This housing encloses the shoulder drive of a palletizing arm and carries the upper arm. Datum: the joint's axis, z from the front face, angles from the arm.

- Drive: a 190 mm ring turns at z 6 to 44. A fixed plate, 186 across, seats at z 80 on a 155.9 pilot. It has twelve M6 threads on 172 from 15°, screwed from behind, and a 5 mm dowel at 90°.
- Upper arm: axis square to the joint at z 124, shoulder 184 out, spigot 157.9 x 35.5. It has eight radial M8 threads and a 5 mm pin, 19 in from the shoulder; the pin faces the rear cap, and the threads are evenly spaced from 22.5° beside it.
- Rear cap: 200 across, face at z 228, tilted 7° up toward the arm; four M4 on 182 at 30/120/240/330°.
- Heat plate: 170 across, underside at z 207, four M4 on 160 at 90°, 150°, 210° and 270°; sheds 18 W.
- Peak 1,050 Nm.
- 200 a year.

A hollow tee with a ring inside suits a casting. I sand cast it in A356 on one core. The pattern is cheap enough for 200 a year, and the aluminium carries the 18 W away.

The barrel is 200 mm outside with 6 mm walls. The front is turned to 192 mm, which leaves 4 mm of wall and 1 mm round the turning ring. A 12 mm thick inner ring, bored 156 mm, takes the drive. Each M6 there must resist 1,050 / (12 x 0.086) = 1.0 kN by friction, and the dowel only sets the place.

The branch is 172 mm outside and bored 158 mm. Its 7 mm wall takes the 5.5 mm deep M8 countersinks. Bending loads a radial screw with 4 x 1,050 / (8 x 0.158) = 3.3 kN. A 14 mm blend eases the corner between branch and barrel.

Bosses for the cap and four lugs for the heat plate are cast on. The lugs carry 2.5 mm of stock and are faced in one cut.

The part in FreeCAD (millimetres):

```python
"""Upper arm housing."""

import math
import FreeCAD as App
import Part
from FreeCAD import Vector

PITCH = 0.7  # M4
CORE = 3.3
CLEAR = {6: 6.6, 8: 9}
SUNK_HEAD = 2.24  # ISO 10642, times the thread
LEAD = 0.5  # lead-in chamfer

BARREL, CENTRE, REAR, TOP, SLANT, BLEND = 200, 124, 228, 252, 7, 14
CAP_CIRCLE, CAP_ANGLES, CAP_SIZE, CAP_LENGTH = 182, (30, 120, 240, 330), 4, 16
CAP_POST = 4
BORE, SKIRT, WEB, WEB_BORE, DOWEL = 188, 192, 12, 156, 5
GEAR_Z, GEAR_L = 6, 62
MOUNT_CIRCLE, MOUNT_COUNT, MOUNT_SIZE, MOUNT_FIRST = 172, 12, 6, 15
PLATE_T = 12
HEAT_Z = 207
HEAT_SEAT = 171
LUG_ANGLES, LUG_CIRCLE, LUG_W, LUG_T, LUG_STOCK, LUG_SCREW = (90, 150, 210, 270), 160, 24, 12, 2.5, 4
WEB_Z = GEAR_Z + GEAR_L + PLATE_T
DOWEL_ANGLE = MOUNT_FIRST + 2.5 * 360 / MOUNT_COUNT

BRANCH_D, BRANCH_LENGTH, BRANCH_ROOM = 172, 184, 160
SOCKET, SOCKET_DEPTH = 158, 36
SCREW_COUNT, SCREW_SIZE, SCREW_FIRST = 8, 8, 22.5
PIN_D = 5

X, Y, Z = Vector(1, 0, 0), Vector(0, 1, 0), Vector(0, 0, 1)


def turned(*corners):
    """A turned piece, by the (diameter, z) corners of its half section."""
    points = [Vector(d / 2, 0, z) for d, z in corners]
    return Part.Face(Part.makePolygon(points + points[:1])).revolve(Vector(), Z, 360)


def polar(radius, angle, z=0):
    return Vector(radius * math.cos(math.radians(angle)), radius * math.sin(math.radians(angle)), z)


def upright(radius, angles, z):
    """Places on a circle around the barrel's axis."""
    return [App.Placement(polar(radius, angle, z), App.Rotation()) for angle in angles]


def drilled(shape, places, diameter, depth, above=0):
    """Holes that go down from each place; above clears a curved face."""
    for place in places:
        hole = Part.makeCylinder(diameter / 2, depth + above, Vector(0, 0, -depth))
        hole.Placement = place
        shape = shape.cut(hole)
    return shape


def tapped(shape, places, depth, run_out=3):
    """Blind threads, with the core hole run_out pitches deeper."""
    shape = drilled(shape, places, CAP_SIZE, depth)
    return drilled(shape, places, CORE, depth + run_out * PITCH)


def countersunk(shape, places, size, depth, above=1):
    """Clearance holes for ISO 10642 heads whose tops lie at the places."""
    head = SUNK_HEAD * size
    shape = drilled(shape, places, CLEAR[size], depth)
    for place in places:
        sink = Part.makeCone(size / 2, head / 2 + above, (head - size) / 2 + above, Vector(0, 0, -(head - size) / 2))
        sink.Placement = place
        shape = shape.cut(sink)
    return shape


def cap_rise(angle):
    """Height of the joining face at a cap screw, above its height at the axis."""
    return polar(CAP_CIRCLE / 2, angle).x * math.tan(math.radians(SLANT))


def boss(radius, angle, width, z0, z1):
    """A boss with a round nose at radius, that runs out into the barrel's wall."""
    start, end = Vector(radius, -width / 2, z0), Vector(radius, width / 2, z0)
    nose = Part.Arc(start, Vector(radius - width / 2, 0, z0), end).toShape()
    sides = Part.makePolygon([end, Vector(BARREL / 2, width / 2, z0), Vector(BARREL / 2, -width / 2, z0), start])
    solid = Part.Face(Part.Wire([nose, sides])).extrude(Vector(0, 0, z1 - z0))
    return solid.rotated(Vector(), Z, angle)


def socket_place(angle, diameter):
    """The place of a radial hole in the branch, angle from its top."""
    middle = App.Placement(Vector(BRANCH_LENGTH - SOCKET_DEPTH / 2 - 1, 0, CENTRE), App.Rotation(X, angle))
    return middle * App.Placement(Vector(0, 0, diameter / 2), App.Rotation())


def make_tee():
    """The outside of a housing: barrel, branch and the blend between them."""
    barrel = Part.makeCylinder(BARREL / 2, TOP).rotated(Vector(), Z, 180)
    branch = Part.makeCylinder(BRANCH_D / 2, BRANCH_LENGTH, Vector(0, 0, CENTRE), X)
    tee = barrel.fuse(branch).removeSplitter()
    return tee.makeFillet(BLEND, [e for e in tee.Edges if isinstance(e.Curve, Part.BSplineCurve)])


def make_room():
    """The cored inside: barrel and branch, less the ring that carries the drive, the cap's bosses and the heat plate's lugs."""
    bore = Part.makeCylinder(BORE / 2, TOP + 2, Vector(0, 0, -1)).rotated(Vector(), Z, 180)
    neck = Part.makeCylinder(BRANCH_ROOM / 2, BRANCH_LENGTH - SOCKET_DEPTH, Vector(0, 0, CENTRE), X)
    room = bore.fuse(neck).removeSplitter()
    room = room.cut(turned((WEB_BORE, WEB_Z), (BARREL - 2, WEB_Z), (BARREL - 2, WEB_Z + WEB), (WEB_BORE, WEB_Z + WEB)))
    for angle in CAP_ANGLES:
        boss_z = REAR + cap_rise(angle) - 4.5 * CAP_SIZE
        room = room.cut(boss(CAP_CIRCLE / 2, angle, 2.6 * CAP_SIZE, boss_z, TOP + 1))
    for angle in LUG_ANGLES:
        room = room.cut(boss(LUG_CIRCLE / 2 + 2, angle, LUG_W, HEAT_Z - LUG_T, HEAT_Z + LUG_STOCK))
    return room


def cut_socket(shape):
    """Bores the branch for a spigot, countersinks its radial screws and reams its pin's hole."""
    wall = (BRANCH_D - SOCKET) / 2
    shape = shape.cut(Part.makeCylinder(SOCKET / 2, SOCKET_DEPTH, Vector(BRANCH_LENGTH - SOCKET_DEPTH, 0, CENTRE), X))
    shape = shape.cut(Part.makeCone(SOCKET / 2, SOCKET / 2 + LEAD, LEAD, Vector(BRANCH_LENGTH - LEAD, 0, CENTRE), X))
    screws = [socket_place(SCREW_FIRST + k * 360 / SCREW_COUNT, BRANCH_D - 1) for k in range(SCREW_COUNT)]
    shape = countersunk(shape, screws, SCREW_SIZE, wall + 1)
    return drilled(shape, [socket_place(0, BRANCH_D)], PIN_D, wall + 1)


housing = make_tee().cut(make_room())

# The joining face of housing and cap rises toward the branch
above_rear = Part.makeBox(2 * BARREL, 2 * BARREL, BARREL, Vector(-BARREL, -BARREL, 0))
above_rear.Placement = App.Placement(Vector(0, 0, REAR), App.Rotation(Y, -SLANT))
housing = housing.cut(above_rear)

housing = housing.cut(turned(
    (0, 0), (SKIRT + 2 * LEAD, 0), (SKIRT, LEAD), (SKIRT, WEB_Z),
    (WEB_BORE + 2 * LEAD, WEB_Z), (WEB_BORE, WEB_Z + LEAD), (0, WEB_Z + LEAD),
))
housing = housing.removeSplitter()

mount_angles = [MOUNT_FIRST + k * 360 / MOUNT_COUNT for k in range(MOUNT_COUNT)]
housing = drilled(housing, upright(MOUNT_CIRCLE / 2, mount_angles, WEB_Z + WEB), CLEAR[MOUNT_SIZE], WEB)
housing = drilled(housing, upright(MOUNT_CIRCLE / 2, [DOWEL_ANGLE], WEB_Z + WEB), DOWEL, WEB)

cap_seats = [App.Placement(polar(CAP_CIRCLE / 2, angle, REAR + 1 + cap_rise(angle)), App.Rotation()) for angle in CAP_ANGLES]
housing = tapped(housing, cap_seats, CAP_LENGTH - CAP_POST + 2)

housing = drilled(housing, upright(0, [0], HEAT_Z), HEAT_SEAT, 0, above=LUG_STOCK)
housing = drilled(housing, upright(LUG_CIRCLE / 2, LUG_ANGLES, HEAT_Z), LUG_SCREW, LUG_T)

housing = cut_socket(housing)

result = housing.removeSplitter()
Part.show(result)
```
